A hollow reducer turns a robot's waist, and a second one its work table. Each needs a lining that keeps grease in and, at the waist, cables out of the gears. Measure z from the reducer's output face, into the reducer.
- Fixed to the output face by four M4 on a 65 mm circle. In front of that face there is room 80 mm across and 12 mm deep, screw heads included.
- Output bore: 50.1 mm, to be sealed here against grease.
- A gear with a 53 mm bore turns round the lining at about 700 rpm, as far as z = 99.
- A 50 x 72 x 8 lip seal in the housing, z = 102 to 110, runs on it at up to 130°/s.
- The housing's bore beyond is 54 mm and ends at z = 118.
- A 31 mm cable bundle passes through and twists ±170°.
- 600 a year.

The lip seal fixes the outside at 50 mm and asks for a smooth track. I turn the tube from C45 hollow bar and grind its outside. That leaves 1.5 mm to the gear that spins round it.

A 3 mm wall gives a 44 mm bore, 13 mm wider than the bundle. Both mouths are flared so that the cables do not rub on an edge.

A flange 76 mm across and 4 mm thick takes the four screws; with their heads it needs 8 of the 12 mm. The tube runs on to z = 121, past the housing's bore, so cables leave it clear of the casting. Its last 3 mm taper to 48 mm and open the seal's lip gently at assembly.

Grease could still creep along the output bore. A groove 47 mm across at its floor holds an O-ring with 2 mm cord; the gap there is 1.55 mm, a squeeze of about a fifth.

CAD program (FreeCAD, mm):

```python
"""Cable tube."""

import math

import FreeCAD as App
import Part
from FreeCAD import Vector

CLEAR = {3: 3.4, 4: 4.5, 5: 5.5, 6: 6.6, 8: 9, 10: 11, 12: 13.5, 16: 18}


def polar(r, angle):
    return r * math.cos(math.radians(angle)), r * math.sin(math.radians(angle))


def circle_of(pcd, count, start=0):
    return [polar(pcd / 2, start + 360 * k / count) for k in range(count)]


TUBE_HOLES = circle_of(65, 4, 45)
TUBE_OUTSIDE = [(24, 121), (25, 118), (25, 0), (37.5, 0), (38, -0.5), (38, -4)]
TUBE_INSIDE = [(23, 121), (22, 120), (22, -2), (24, -4)]
TUBE_RING = (47, 2)
TUBE_GROOVE = (TUBE_RING[0], 24, 26.7)


def spin(profile):
    """Revolves (radius, z) points about z."""
    points = [Vector(r, 0, z) for r, z in profile]
    face = Part.Face(Part.makePolygon(points + points[:1]))
    return face.revolve(Vector(0, 0, 0), Vector(0, 0, 1), 360)


def groove(d, z0, z1):
    """A cutter for a groove down to a diameter, round z."""
    return spin([(d / 2, z0), (d, z0), (d, z1), (d / 2, z1)])


tube = spin(TUBE_OUTSIDE + TUBE_INSIDE[::-1])
tube = tube.cut(groove(*TUBE_GROOVE))
for x, y in TUBE_HOLES:
    tube = tube.cut(Part.makeCylinder(CLEAR[4] / 2, 4, Vector(x, y, -4)))

result = tube
Part.show(result)
```
